Inside a sealed switchgear tank, earth-fault current of 25 kA for 1 s must pass from an earthing contact and a collecting bar to a strap outside, through one conductor, of which we need 120 a year. Measured from the axis of its upper M10 bolt, on the rear face of a steel cheek, it is clamped there against a contact bar whose face lies 5 mm behind the cheek; 306 mm lower it joins the rear face of the collecting bar, 30 x 5 mm, which lies flat on the cheek; and it ends at another M10 bolt, 149.5 mm to the right and 611 mm below, against a strap whose face lies 10 mm behind the cheek. Between 582 and 585 mm below the datum it passes the tank's steel wall, where the joint must hold gas at 0.65 bar.

The current sets the section and the neighbours set the path. Copper of 30 x 5 mm carries 25,000 / 150 = 167 A/mm², which heats it by about 190 K in 1 s. It is solid, so that it can be brazed gas-tight into a close slot in the wall; a braid would leak.

It is laser cut from 5 mm sheet and joggled once. The top lies on the cheek. Between 45 and 75 mm below the upper bolt the bar steps back by its own thickness, so that it laps the collecting bar over 30 x 30 mm for brazing.

The move to the right is cut in the flat, as a slope between 345 and 495 mm below the datum. That needs no bend on edge, and the width stays 30 mm. Both bolt holes are 11 mm, and the strap end is round.

The model, in OpenSCAD:

```openscad
// Earth riser.
// From the earthing contact across the collecting bar, and out through the tank's wall.
// x runs right, y back and z up from the cabinet's front left corner at the floor.
// The datum, where the upper bolt's axis meets the cheek's rear face, is at (63, 270, 1275).

$fn = 96;
eps = 0.01;

BAY = 325;
MID = BAY / 2;
CLEARANCE_10 = 11;  // through holes for M10 screws
EARTH_W = 30;
EARTH_T = 5;
EARTH_BOLT_X = MID + 50;
STRAP_AT = [EARTH_BOLT_X, 664];
CHEEK_Y = 270;
ROTOR_U = 116;
SWITCH_ROTOR_Z = 1145;
COMB_AT = [-53, 130];
RISER_Y = CHEEK_Y + EARTH_T;  // front face below the joggle, where it laps the collecting bar
RISER_JOGGLE = [1230, 1200];
RISER_CRANK = [930, 780];

function polar(radius, angle, centre = [0, 0]) =
    centre + radius * [cos(angle), sin(angle)];

function heading(start, end) = atan2(end[1] - start[1], end[0] - start[0]);

// One face of a bent sheet, as points: side is 1 left of the middle line, -1 right of it.
function face(line, t, radius, side, steps = 8) =
    let (last = len(line) - 1, middle = radius + t / 2)
    [
        polar(side * t / 2, heading(line[0], line[1]) + 90, line[0]),
        for (i = [1 : last - 1])
            let (
                before = heading(line[i - 1], line[i]),
                bend = heading(line[i], line[i + 1]) - before,
                turn = sign(bend),
                centre = polar(turn * middle / cos(bend / 2), before + bend / 2 + 90, line[i])
            )
            for (k = [0 : steps])
                polar(side * t / 2 - turn * middle, before + bend * k / steps + 90, centre),
        polar(side * t / 2, heading(line[last - 1], line[last]) + 90, line[last])
    ];

// Sheet of thickness t, bent along its middle line (y, z) about X; the inside radius is t.
module fold(line, t, start, end) {
    right = face(line, t, t, -1);
    translate([start, 0, 0])
        rotate([90, 0, 90])
            linear_extrude(end - start)
                polygon(concat(
                    face(line, t, t, 1),
                    [for (i = [len(right) - 1 : -1 : 0]) right[i]]
                ));
}

// Even width and round ends along the points.
module track(points, width) {
    for (i = [0 : len(points) - 2])
        hull()
            for (p = [points[i], points[i + 1]])
                translate(p) circle(d = width);
}

// Extrudes an x, z profile along Y.
module pull_y(start, end) {
    translate([0, end, 0])
        rotate([90, 0, 0])
            linear_extrude(end - start)
                children();
}

module earth_riser() {
    u = ROTOR_U + COMB_AT[0];
    top = SWITCH_ROTOR_Z + COMB_AT[1];
    upper = RISER_CRANK[0];
    lower = RISER_CRANK[1];
    m = EARTH_T / 2;
    half = EARTH_W / 2;

    difference() {
        union() {
            fold([
                [RISER_Y - m, top + half],
                [RISER_Y - m, RISER_JOGGLE[0]],
                [RISER_Y + m, RISER_JOGGLE[1]],
                [RISER_Y + m, upper]
            ], EARTH_T, u - half, u + half);
            pull_y(RISER_Y, RISER_Y + EARTH_T)
                track([[u, upper], [STRAP_AT[0], lower], STRAP_AT], EARTH_W);
        }
        pull_y(CHEEK_Y - eps, RISER_Y + EARTH_T + eps)
            for (p = [[u, top], STRAP_AT])
                translate(p) circle(d = CLEARANCE_10);
    }
}

earth_riser();
```
